Design the propeller that turns anticlockwise, seen from above, on a small indoor quadcopter. Two of its four rotors use it, so 10,000 a year.

Heights are from the motor's front face:
- the shaft is 1.0 mm in diameter, smooth, and ends at 4.6 mm
- a fixed nose 2 mm across stands up 0.3 mm round the shaft
- a guard's collar surrounds the nose, with a 5 mm opening up to 0.6 mm; above that it is 6 mm wide, flared to 6.6 mm at the collar's top at 0.9 mm
- the guard's spokes rise to 1.3 mm at 27 mm radius, and its rim has an inner radius of 31.1 mm

It must hover at 11.5 gf on no more than 0.6 mN m and reach 18 gf at about 22,300 rpm. Users push it on and pull it off by hand, so it should hold without glue and release below 30 N.

The torque limit decides the diameter: for similar blades, torque rises with diameter at equal thrust. The blades sweep 54.6 mm, 3.8 mm inside the rim. I estimate 0.58 mN m in the hover, to be tested. Pitch is about 33 mm at mid-blade.

PA6 is injection moulded for thin, tough blades. They are cambered plates, about 0.6 mm thick over most of the span and 0.2 mm at the trailing edge, about the least that nylon fills. Toward the hub they thicken past 1 mm, where bending is greatest.

The hub is 4.2 mm across, narrowed to 3.4 mm at the bottom beside the collar. Its bore is 3.8 mm deep and stops on the shaft's end, which leaves 0.5 mm over the motor's nose. A plain press fit on 1 mm would vary too much, so the bore is 1.06 mm with three crush ribs on a 0.90 mm circle. Held to +0.06/0, they grip by 0.04 to 0.10 mm, an estimated 12 to 24 N.

CAD program (build123d, mm):

```python
"""Propeller B. Turns anticlockwise, seen from above: for motors 1 and 3.

z = 0 is the hub's underside, 0.8 mm above the motor's front face.
"""

import math
from build123d import *

LEAD_IN = 0.3
MOTOR_Z = 28.3  # the motor's front face, above the floor
SHAFT_D = 1
SHAFT_OUT = 4.6
TUBE_OUT = 0.3
PROP_Z = MOTOR_Z + TUBE_OUT + 0.5  # clear of the motor's nose
HUB_D, HUB_H, DOME_D, DOME_H = 4.2, 5.2, 2.6, 1
HUB_SKIRT_D, HUB_SKIRT_H = 3.4, 1.4
PROP_BORE, PROP_DEPTH = SHAFT_D + 0.06, MOTOR_Z + SHAFT_OUT - PROP_Z
PROP_RIB_D, PROP_RIB_GRIP, PROP_RIB_L = 0.4, 0.1, 1.8  # crush ribs, tight on the shaft by the grip across: on and off with 12 to 24 N
DOME_R, HUB_R, ROOT_BLEND = 0.7, 0.45, 0.25
BLADE_Z, BLADE_CAMBER, BLADE_NOSE = 3.2, 0.05, 0.2  # the last two as shares of the chord
BLADE_T, BLADE_EDGE = 0.6, 0.2  # the least wall and the finest edge that nylon fills
BLADE = [  # radius, width in plan, set back toward the trailing edge, thickness, trailing edge, share of the chord that tapers to it, pitch angle
    (1, 2.7, 0, 1.3, 1, 0.65, 22), (3, 3.7, 0, 1.1, 0.7, 0.55, 25), (5.5, 4.9, 0.1, 0.85, 0.35, 0.4, 27), (8.5, 6, 0.2, 0.7, BLADE_EDGE, 0.35, 26),
    *[(r, width, back, BLADE_T, BLADE_EDGE, 0.3, pitch) for r, width, back, pitch in ((12, 6.9, 0.3, 23), (15.5, 7.2, 0.3, 19), (19, 6.9, 0.3, 16), (22, 6.1, 0.2, 14), (24.3, 4.9, 0.1, 12))],
    (25.9, 3.6, 0, 0.55, BLADE_EDGE, 0.35, 11), (26.9, 2.2, 0, 0.45, BLADE_EDGE, 0.4, 11), (27.3, 1, 0, 0.35, BLADE_EDGE, 0.5, 11)]
RIBS = 3
UP = (Align.CENTER, Align.CENTER, Align.MIN)


def crush_rib(d, length):
    """A round rib for a bore's wall, tapered at the end that the shaft meets first."""
    with BuildPart() as rib:
        with BuildSketch(Plane.XZ):
            Polygon((0, 0), (d / 10, 0), (d / 2, 1.5 * d), (d / 2, length), (0, length), align=None)
        revolve(axis=Axis.Z)
    return rib.part


def camber_point(row, u):
    """A point of a blade's mean line: u runs from -1 at the trailing edge to 1 at the leading edge."""
    r, width, back, *_, pitch = row
    return Vector(r, u * width / 2 - back, BLADE_Z + u * width / 2 * math.tan(math.radians(pitch)) + BLADE_CAMBER * width * (0.5 - u * u))


def blade_section(row):
    """A thin cambered plate with an elliptic nose, which runs out to its trailing edge."""
    _, width, _, thickness, edge, taper, _ = row
    count, upper, lower = 12, [], []
    for k in range(1, count + 1):
        s = k / count * math.sin(math.pi / 2 * k / count)  # the share of the chord, from the nose
        u = 1 - s * (2 - 0.8 * edge / width)
        middle, aft = camber_point(row, u), (camber_point(row, u - 0.01) - camber_point(row, u + 0.01)).normalized()
        nose, tail = max(0, 1 - s / BLADE_NOSE), max(0, 1 - (1 - s) / taper)
        half = aft.cross(Vector(1, 0, 0)) * (thickness * math.sqrt(1 - nose ** 2) - (thickness - edge) * tail ** 2) / 2
        upper.append(middle + half), lower.append(middle - half)
    skin = Edge.make_spline([*upper[::-1], camber_point(row, 1), *lower], parameters=list(range(2 * count + 1)))
    return Face(Wire([skin, Edge.make_tangent_arc(lower[-1], skin % 1, upper[-1])]))


sections, rib = [blade_section(row) for row in BLADE], crush_rib(PROP_RIB_D, PROP_RIB_L)
with BuildPart() as blade:
    loft(sections)
with BuildPart() as propeller:
    with BuildSketch(Plane.YZ) as profile:
        Polygon((0, 0), (HUB_SKIRT_D / 2, 0), (HUB_D / 2, HUB_SKIRT_H), (HUB_D / 2, HUB_H), (DOME_D / 2, HUB_H), (DOME_D / 2 - 0.1, HUB_H + DOME_H), (0, HUB_H + DOME_H), align=None)
        fillet(profile.vertices().group_by(Axis.Y)[-1].sort_by(Axis.X)[-1], DOME_R)
        fillet(profile.vertices().filter_by_position(Axis.Y, HUB_H - 0.01, HUB_H + 0.01).sort_by(Axis.X)[0], ROOT_BLEND)
        fillet(profile.vertices().group_by(Axis.X)[-1].sort_by(Axis.Y)[-1], HUB_R)
    revolve(axis=Axis.Z)
    with PolarLocations(0, 2):
        add(blade.part)
    fillet([e for e in propeller.edges().filter_by(GeomType.BSPLINE) if all(abs(math.hypot((e @ t).X, (e @ t).Y) - HUB_D / 2) < 0.01 for t in (0, 0.5, 1))], ROOT_BLEND)
    Cylinder(PROP_BORE / 2, PROP_DEPTH, align=UP, mode=Mode.SUBTRACT)  # stops on the shaft's end
    Cone(PROP_BORE / 2 + LEAD_IN, PROP_BORE / 2, LEAD_IN, align=UP, mode=Mode.SUBTRACT)
    with Locations((0, 0, PROP_DEPTH - PROP_RIB_L)), PolarLocations((SHAFT_D - PROP_RIB_GRIP + PROP_RIB_D) / 2, RIBS):
        add(rib)

result = propeller.part
```
